Design the core of the handle that unlatches, raises and lowers a rotary evaporator's head, 3,000 a year. Measured back from the column's front, and up or down from the latch's height, it turns on an upright 5 mm pin at 14 mm, inside a carriage window 20.8 wide, 28.4 high and 6 mm in its corner radii that ends at 50 mm and must stop the swing at 10 degrees each way; two sprung plungers at 43 mm centre it and come to rest 8 mm apart. Behind it a 3 mm thick rack has notches 5 mm high and deep from 53 mm on, which carry up to 56 N; in front, grip shells locate on it with 5.8 mm pegs 12, 82 and 148 mm before the column, at +4, -15 and -31 mm, and the hand presses there with up to 56 N, 154 mm from the pin.

One flat piece can be handle, hinge and latch, so I laser-cut it from 8 mm C45. The thickness fills the gap between the plungers, so the lever has no slack in the middle. The tail is hardened, because plungers and rack rub on it.

- **Knuckle:** 28 mm high in the 28.4 mm window, so the lever hardly rocks. At its reamed 5.03 mm pin hole only 3 mm of the thickness remains, and 56 x 154 / (2.97 x 28² / 6) gives 22 MPa.
- **Tail:** 16 mm high, so it meets the flat sides of the window between the corner radii. At 10 degrees it stops there.
- **Dog:** 3.3 mm high and 5 long, with 1.7 mm of play in the notch so that it enters easily. Its root sees 56 x 5 / (8 x 3.3² / 6) = 19 MPa.

The front slopes down to follow the pegs, which enter three 6.3 mm holes.

The part in build123d (millimetres):

```python
"""Lever."""

from build123d import *

FORE = (0, -1, 0)
CUT = Mode.SUBTRACT
PIVOT_Y = 14
LEVER_T = 8
KNUCKLE_Z = (140, 168)
LATCH_Z, TAIL_Y, TAIL_H, DOG_L, DOG_H = 154, 52, 16, 5, 3.3
GRIP_SCREWS = [(-148, 123), (-82, 139), (-12, 158)]


def spin(corners, mode=Mode.ADD, at=Location()):
    """Revolves (r, z) corners about Z."""
    with BuildSketch(Plane(at * Plane.XZ.location)) as section:
        Polygon(*corners, align=None)
    revolve(section.sketch, Axis.Z.located(at), mode=mode)


def drilled(at, along, d, depth):
    return {"at": at, "along": along, "d": d, "depth": depth}


def reamed(at, along, d, depth):
    return drilled(at, along, round(d) - (0.5 if d > 13 else 0.2), depth) | {"ream": d}


def drill(holes):
    for h in holes:
        r, wide = h["d"] / 2, h.get("tap", h.get("ream", h["d"])) / 2
        deep = h.get("tap_depth", h["depth"])
        corners = [(0, 0), (wide, 0), (wide, deep), (r, deep), (r, h["depth"]), (0, h["depth"] + 0.6 * r)]
        spin(dict.fromkeys(corners), CUT, toward(h["at"], h["along"]))


def toward(at, direction):
    return Plane(origin=at, z_dir=direction).location


def lever_blank():
    """Drawn flat: x runs back from the column's front, y runs up, and the latch's height is y = 154. The flat dog on its tail leaves the rack when the handle swings 8 degrees either way."""
    (low, high), neck = KNUCKLE_Z, PIVOT_Y + 4
    with BuildSketch() as blank:
        Polygon((TAIL_Y, LATCH_Z - TAIL_H / 2), (TAIL_Y, LATCH_Z + TAIL_H / 2), (neck + 6, LATCH_Z + TAIL_H / 2), (neck, high), (-45, high), (-58, 156), (-159, 132),
                (-157, 108), (-48, low - 3), (-38, low), (neck, low), (neck + 6, LATCH_Z - TAIL_H / 2), align=None)
        fillet(blank.vertices(), 1.5)
        with Locations((TAIL_Y, LATCH_Z)):
            Rectangle(2 * DOG_L, DOG_H)
        fillet([v for v in blank.vertices() if abs(v.Y - LATCH_Z) < DOG_H], 0.6)
        with Locations(*GRIP_SCREWS):
            Circle(3.15, mode=CUT)
    return blank.sketch


LEVER_HOLES = [reamed((PIVOT_Y, KNUCKLE_Z[1], LEVER_T / 2), FORE, 5.03, 30)]

with BuildPart() as lever:
    extrude(lever_blank(), LEVER_T)
    drill(LEVER_HOLES)

result = lever.part
```
